Design the seat that ties a swivel bearing to the suspension plate of an AGV's drive module. Heights are from the floor, on the swivel axis. The bearing, 80 mm outside and 30.2 wide, has its lower face at 172. The plate is 10 mm thick with its underside at 175, a 92 mm opening, and four 6.6 mm holes on a 104 mm circle at 45° to the direction of travel. An encoder turns above, from 211 up. Below, a 10 mm dog centred at 159 reaches out to radius 60 and must be stopped at ±90° from its middle position. The wheels push the bearing up with about 1.2 kN, and up to 900 N acts sideways at the floor; when the module is raised, some 0.4 kN hangs from the bearing. Build 120 a year.

The larger force pushes up, so it should run through solid metal. The bearing bears against a shoulder, 72 mm inside, above it. The housing has a 118 mm flange under the plate, which is pressed against it. The circlip below the bearing and the four M6 screws from above carry the hanging weight; the screws also take the tilting from the sideways force.

S235 turned from bar is enough. The body is 91.8 mm outside, which centres it in the plate's opening and leaves a 5.9 mm wall round the bearing. It ends at 209, 2 mm below the encoder.

The flange's underside lies at 165, 1 mm above the dog. Two 10 mm holes in it take stop pins at radius 51. They sit 10 mm behind the 90° line, the two radii of dog and pin.

The model, in CadQuery:

```python
"""Swivel housing."""

import math
import cadquery as cq

DOG_D = 10
STOP_PIN_R = 51
CARRIER_Z = 175
SWIVEL_CIRCLE, SWIVEL_BEARING_Z, SWIVEL_BEARING_W = 104, 172, 30.2  # 3208
SWIVEL_BEARING_TOP = SWIVEL_BEARING_Z + SWIVEL_BEARING_W
SWIVEL_TOP = 209
SWIVEL_HOUSING = [(118, 165, CARRIER_Z), (91.8, CARRIER_Z, SWIVEL_TOP)], [(80, 165, SWIVEL_BEARING_TOP), (72, SWIVEL_BEARING_TOP, SWIVEL_TOP)]
SWIVEL_HOUSING_GROOVE = (83.5, SWIVEL_BEARING_Z - 2.65, 2.65)  # DIN 472
LEAD_IN = 0.5


def contour(steps, way):
    """Radius and height along turned steps, with a lead-in on each edge that stands out; way is 1 outside and -1 in a bore."""
    points = []
    for k, (d, start, end) in enumerate(steps):
        before, after = [way * (d - steps[j][0]) if 0 <= j < len(steps) else math.inf for j in (k - 1, k + 1)]
        edge = d / 2 - way * LEAD_IN
        points += [(edge, start), (d / 2, start + LEAD_IN)] if before > 4 * LEAD_IN else [(d / 2, start)]
        points += [(d / 2, end - LEAD_IN), (edge, end)] if after > 4 * LEAD_IN else [(d / 2, end)]
    return points


def groove(d, start, width):
    """A disc that cuts a groove whose floor has diameter d into a bore."""
    return cq.Workplane("XY", origin=(0, 0, start)).circle(d / 2).extrude(width)


ENDS = (-1, 1)
STOP_PINS = [(-DOG_D, s * math.sqrt(STOP_PIN_R**2 - DOG_D**2)) for s in ENDS]

outside, inside = SWIVEL_HOUSING
housing = (
    cq.Workplane("XZ")
    .polyline(contour(outside, 1) + contour(inside, -1)[::-1])
    .close()
    .revolve(360, (0, 0), (0, 1))
    .cut(groove(*SWIVEL_HOUSING_GROOVE))
    .copyWorkplane(cq.Workplane("XY", origin=(0, 0, CARRIER_Z)))
    .polarArray(SWIVEL_CIRCLE / 2, 45, 360, 4)
    .hole(6, 10)
    .copyWorkplane(cq.Workplane("XY", origin=(0, 0, CARRIER_Z)))
    .pushPoints(STOP_PINS)
    .hole(DOG_D)
)

result = housing
```
